The car's column turns this shaft, which is also the rotor of the steering valve. Stations are in mm from its column end.

- Column coupling: 11/16 inch serration, 17.45 outside, 36 teeth, 90° gaps, to 26; pinch bolt at 13.
- Seals and bearing: wiper lip for 17.45 at 33; pressure seal lip for 20 at 41; needle bearing for 20 from 43 to 53.
- Valve sleeve: 22 bore from 57.5 to 85.5, with six inner slots 32° wide from 63.2 to 83.2. Supply and return alternate between them; return leaves at the sleeve's column end.
- Worm: an 8.2 wide slot from 86 to 90.5, in line with a supply land of the sleeve and the return land opposite, must stop the shaft after 6° each way.
- Torsion bar: 8.97 diameter, through the middle, 4 mm pin at 4.5, O-ring at 16.

Centred, the valve is open by 2° at every edge; pressure then builds gradually until 5°. Hand torque reaches 30 N m. 3,000 a year.

Seal lips, needles and valve edges all want a hard ground surface, so the shaft is 16MnCr5, turned, milled, case-hardened and ground. The rotor is 21.985 mm, with 0.015 mm of play in the sleeve.

Six slots, 32° wide and about 1.5 mm deep, face the lands between the sleeve's slots. Three are closed and take supply; three run on to 55 mm, past the sleeve's end, for return. A flat 5 mm long across each slot reaches 3° beyond its edges, so a small opening remains until 5°.

Two dogs, 6 mm wide, drive the worm after 6°. The serration runs out before the wiper's lip. The pinch-bolt groove leaves 15 mm round the 9 mm bore: at 30 N m that is about 52 MPa.

A 3 mm hole drains the bore to return, which keeps valve pressure off the bar's O-ring. The bore widens to 10 mm beyond 47 mm, so the O-ring passes this hole unharmed. The ring is 9.5 mm across, and a step back to 9 mm within 0.3 mm would stand at 59° to the axis and could nick it. So the bore narrows over a smooth cone at 15° to the axis, 1.9 mm long.

The model, in FreeCAD:

```python
"""Input shaft. Its axis is z, toward the worm, and its column end is at z = -187; names in _X are places along z."""

import FreeCAD as App
import Part
from FreeCAD import Vector
from math import cos, pi, radians, sin, tan

SERRATION_ANGLE = 90
IN_JOURNAL = 20
ROTOR_D = 22
ROTOR_PLAY = 0.015
SLOTS = 6
UNDERLAP = 2
SLOT_X, RETURN_X, ROTOR_CUTTER, OIL_HOLE = (-123.8, -103.8), -132, 10, 3
SLOT_HALF = ROTOR_D / 2 * sin(radians(180 / SLOTS / 2 + UNDERLAP / 2))
ROTOR_SLOT_R = ((ROTOR_D / 2) ** 2 - SLOT_HALF ** 2) ** 0.5 + ((ROTOR_CUTTER / 2) ** 2 - SLOT_HALF ** 2) ** 0.5
METERING_X, METERING_SHUT = (-116.5, -111.5), 5
METERING_R = ROTOR_D / 2 * cos(radians(180 / SLOTS / 2 - UNDERLAP / 2 + METERING_SHUT))
CUP_X = -101.5
DOG_W = 6
DOG_X = -97
PIN_HOLE = 3.98
TIP_X, IN_D, IN_TEETH, IN_ROOT_D, IN_ROOT_R, SPLINE_END_X = -187, 17.45, 36, 16.3, 0.2, -161
IN_LINE = [(IN_ROOT_D / 2 + IN_ROOT_R + rise, x) for rise, x in ((0, TIP_X - 1), (0, SPLINE_END_X), (0.7, SPLINE_END_X + 6))]
CLAMP_GROOVE_X = -174
CLAMP_GROOVE_D = 15
CLAMP_GROOVE_R = 6
IN_PIN_X = -182.5
IN_PIN_ANGLE = 70
ROTOR_X = -133
INPUT = [(IN_D / 2 - 1, TIP_X), (IN_D / 2, TIP_X + 1), (IN_D / 2, -150.5),  # plain under the dust seal's lip
         (IN_JOURNAL / 2, -147.5), (IN_JOURNAL / 2, ROTOR_X - 0.5), ((ROTOR_D - ROTOR_PLAY) / 2, ROTOR_X), ((ROTOR_D - ROTOR_PLAY) / 2, DOG_X)]
BAR_BORE = 9
BAR_CLEAR_D, BAR_CLEAR_X = 10, -140  # lets the O-ring pass the drain hole
BAR_CONE_L = 1.9  # leads the O-ring into the bore at 15 degrees

O, X, Z = Vector(0, 0, 0), Vector(1, 0, 0), Vector(0, 0, 1)


def turned(points):
    """Revolves an outline; its ends are joined to the axis."""
    points = [(0, points[0][1]), *points, (0, points[-1][1]), (0, points[0][1])]
    outline = Part.makePolygon([Vector(r, 0, z) for r, z in points])
    return Part.Face(outline).revolve(O, Z, 360)


def serration(line, root):
    """One gap about +x, along a line of (radius, station) through the middle of its round root."""
    def section(r, z):
        b, high = radians(SERRATION_ANGLE / 2), 3 * root + 0.2
        x = r - root
        y = root * tan(pi / 4 - b / 2)
        fillet = root - 0.01
        flat = y - fillet * tan(pi / 4 - b / 2)
        # from the flat of the root, round the fillet, to the top of the flank
        side = [(x + fillet * (1 - cos(a)), flat + fillet * sin(a)) for a in (0, (pi / 2 - b) / 2, pi / 2 - b)]
        side.append((x + high, y + high * tan(b)))
        left = [Vector(px, py, z) for px, py in side]
        right = [Vector(px, -py, z) for px, py in side]
        curves = [
            Part.LineSegment(right[3], left[3]),
            Part.LineSegment(left[3], left[2]),
            Part.Arc(left[2], left[1], left[0]),
            Part.LineSegment(left[0], right[0]),
            Part.Arc(right[0], right[1], right[2]),
            Part.LineSegment(right[2], right[3]),
        ]
        return Part.Wire([c.toShape() for c in curves])
    return Part.makeLoft([section(*p) for p in line], True, True)


shaft = turned(INPUT).rotated(O, Z, 180 / IN_TEETH)  # puts the seam in a gap, not on a tooth
shaft = shaft.cut(Part.makeTorus(CLAMP_GROOVE_D / 2 + CLAMP_GROOVE_R, CLAMP_GROOVE_R, Vector(0, 0, CLAMP_GROOVE_X), Z))

gap = serration(IN_LINE, IN_ROOT_R)
for k in range(IN_TEETH):
    shaft = shaft.cut(gap.rotated(O, Z, 360 * (k + 0.5) / IN_TEETH))

shaft = shaft.cut(turned([(BAR_BORE / 2, TIP_X), (BAR_BORE / 2, BAR_CLEAR_X - BAR_CONE_L), (BAR_CLEAR_D / 2, BAR_CLEAR_X), (BAR_CLEAR_D / 2, DOG_X)]))

# three supply slots, and three return slots that run out past the sleeve's end
for first, start in ((0, SLOT_X[0]), (360 / SLOTS, RETURN_X)):
    cutter = Part.makeCylinder(ROTOR_CUTTER / 2, SLOT_X[1] - start, Vector(ROTOR_SLOT_R, 0, start))
    for k in range(SLOTS // 2):
        shaft = shaft.cut(cutter.rotated(O, Z, first + 360 * k / (SLOTS // 2)))

# metering flats
flat = Part.makeBox(1, ROTOR_D, METERING_X[1] - METERING_X[0], Vector(METERING_R, -ROTOR_D / 2, METERING_X[0]))
for k in range(SLOTS):
    shaft = shaft.cut(flat.rotated(O, Z, 360 * k / SLOTS))

# dog
for y in (DOG_W / 2, -DOG_W / 2 - ROTOR_D):
    shaft = shaft.cut(Part.makeBox(2 * ROTOR_D, ROTOR_D, 2 * (DOG_X - CUP_X), Vector(-ROTOR_D, y, CUP_X)))

# drains the bore
shaft = shaft.cut(Part.makeCylinder(OIL_HOLE / 2, ROTOR_D, Vector(-ROTOR_D, 0, RETURN_X + OIL_HOLE), X))

# pin hole
pin = Part.makeCylinder(PIN_HOLE / 2, 2 * IN_D, Vector(-IN_D, 0, IN_PIN_X), X)
shaft = shaft.cut(pin.rotated(O, Z, IN_PIN_ANGLE))

result = shaft
Part.show(result)
```
